A motor-mounted drive gets power and data through one plug from below. Design the insulating body of its socket. Heights start at the circuit board's underside, positions at the socket's middle.

1. Contacts soldered to the board: two earth blades 4.8 x 0.8 mm at y = -12.3; four power tabs of that size, with 2 mm stems, at y = -5.3 and 5.2; all at x = ±4.5. Twelve 1 mm pins, 2.54 mm apart, in two rows about y = 11.5. Tabs reach 9 mm, blades 11.5 mm below the body's floor.
2. The metal tray's floor lies 3.5 mm below the board, with an opening 20.9 x 34.5 mm and holes for 2.9 mm tapping screws at y = ±23.5. The board leaves those places free.
3. IP65 at the tray once the plug is on; the plug seals the chambers.
4. Up to 680 V; no finger may touch a power tab.
5. The plug will be made to suit. It must latch and enter one way only.
6. Near 100 °C; 3,000 a year.

Plugging forces should go into the tray and not into solder joints. Two 6 mm bosses therefore stand on the tray's floor and take the screws. Their holes are blind, so no water gets past the thread. The flange is 2.5 mm thick, which leaves a 1 mm gap above the tray for a gasket. The solder is not spared everything: it still takes the pull on tabs and pins as the plug comes off, and part of the push on the earth blades, which have no shoulder under the floor.

Below it, a 20 x 32 mm shell reaches 15.5 mm down. Each power contact has its own chamber, 8 x 4.4 mm, and the tabs end 6.5 mm inside the mouth, so a finger stops short. The signal chamber is wider, 5.8 mm, and lies opposite the earth chambers, so a reversed plug cannot enter. An empty slot between the power rows takes a coding rib.

A barb on each narrow end, 0.8 mm high, holds the latch and still passes the tray's opening. I mould it in flame-retardant PBT with 30 % glass. Pins form the contact holes and two slides the barbs' catches.

The model, in build123d:

```python
"""Socket body."""

from math import radians, tan
from build123d import *

skin_draft = 1
overhang_floor = -4.5
power_z = -1
socket_size = (20, 32)
socket_mouth = -19
socket_wall = 1.5
socket_floor = 2.5
socket_lugs = 23.5
socket_flange, socket_ear, barb, barb_z = (27, 40.4), 10, (0.8, 8, 3), -11.5  # barb: height, width, ramp
blade = (4.8, 0.8)
tab_stem = 2
pin_hole = 1.15
contact_play = 0.2
lug_d = 6
lug_hole = 8
contact_x, earth_y, link_y, coding_y, supply_y, signal_y = 4.5, -12.3, -5.3, 0, 5.2, 11.5
chamber, coding_chamber, signal_chamber = 4.4, 3.3, 5.8  # widths; a finger stops 3 mm short of the live tabs
blades = [(s * contact_x, earth_y) for s in (1, -1)]  # earth, screen
tabs = [(s * contact_x, y) for y in (link_y, supply_y) for s in (1, -1)]  # DC+, DC-, 24 V, 0 V
pins = [((i - 2.5) * 2.54, signal_y + j * 2.54) for i in range(6) for j in (0.5, -0.5)]  # in pairs: bus in, bus out, enable A and B
UP = (Align.CENTER, Align.CENTER, Align.MIN)
DOWN = (Align.CENTER, Align.CENTER, Align.MAX)


def slope(depth, angle):
    return abs(depth) * tan(radians(angle))


def socket_holes():
    """The holes for contacts and screws, which the mould's pins form."""
    with BuildPart() as cores:
        for points, width in ((tabs, tab_stem), (blades, blade[0])):
            with Locations(*points):
                Box(width + contact_play, blade[1] + contact_play, socket_floor, align=DOWN)
        with Locations(*pins):
            Cylinder(pin_hole / 2, socket_floor, align=DOWN)
        with Locations((0, socket_lugs, overhang_floor - power_z), (0, -socket_lugs, overhang_floor - power_z)):
            Cone(1.15, 1.08, lug_hole, align=UP)
    return cores.part


def socket_plan(inset=0.0):
    """The flange and its two ears, which the gasket lies under."""
    with BuildSketch() as plan:
        RectangleRounded(*[size - 2 * inset for size in socket_flange], 4)
        SlotCenterToCenter(2 * socket_lugs, socket_ear - 2 * inset, rotation=90)
    return plan.sketch


def socket_moulding():
    """Without its holes; z = 0 lies on the board's underside. The hybrid plug enters its chambers, seals them and latches over a barb at each side."""
    depth, inner = power_z - socket_floor - socket_mouth, socket_size[0] - 2 * socket_wall
    row = inner - 2 * contact_x
    with BuildPart() as body:
        extrude(socket_plan(), amount=-socket_floor, taper=skin_draft)
        with BuildSketch(Plane.XY.offset(-socket_floor)):
            RectangleRounded(*socket_size, 3)
        extrude(amount=-depth, taper=0.6)
        with BuildSketch(Plane.YZ):
            wall = socket_size[1] / 2 - slope(barb_z + socket_floor, 0.6)
            Polygon((-wall - barb[0], barb_z), (0.2 - wall, barb_z - barb[2]), (wall - 0.2, barb_z - barb[2]), (wall + barb[0], barb_z), align=None)
        extrude(amount=barb[1] / 2, both=True)
        with BuildSketch(Plane.XY.offset(-socket_floor - depth)):
            with Locations(*blades, *tabs):
                RectangleRounded(row, chamber, 1.4)
            for y, width in ((coding_y, coding_chamber), (signal_y, signal_chamber)):
                with Locations((0, y)):
                    RectangleRounded(inner, width, 1.4)
        extrude(amount=depth, taper=0.6, mode=Mode.SUBTRACT)
        with GridLocations(0, 2 * socket_lugs, 1, 2):  # blind bosses, which stand on the tray
            Cone(lug_d / 2, lug_d / 2 - 0.1, lug_hole + 1.2 + overhang_floor - power_z, align=UP)
            Cylinder(lug_d / 2 - 0.1, power_z - overhang_floor, align=DOWN)
    return body.part


with BuildPart() as body:
    add(socket_moulding())
    add(socket_holes(), mode=Mode.SUBTRACT)

result = body.part
```
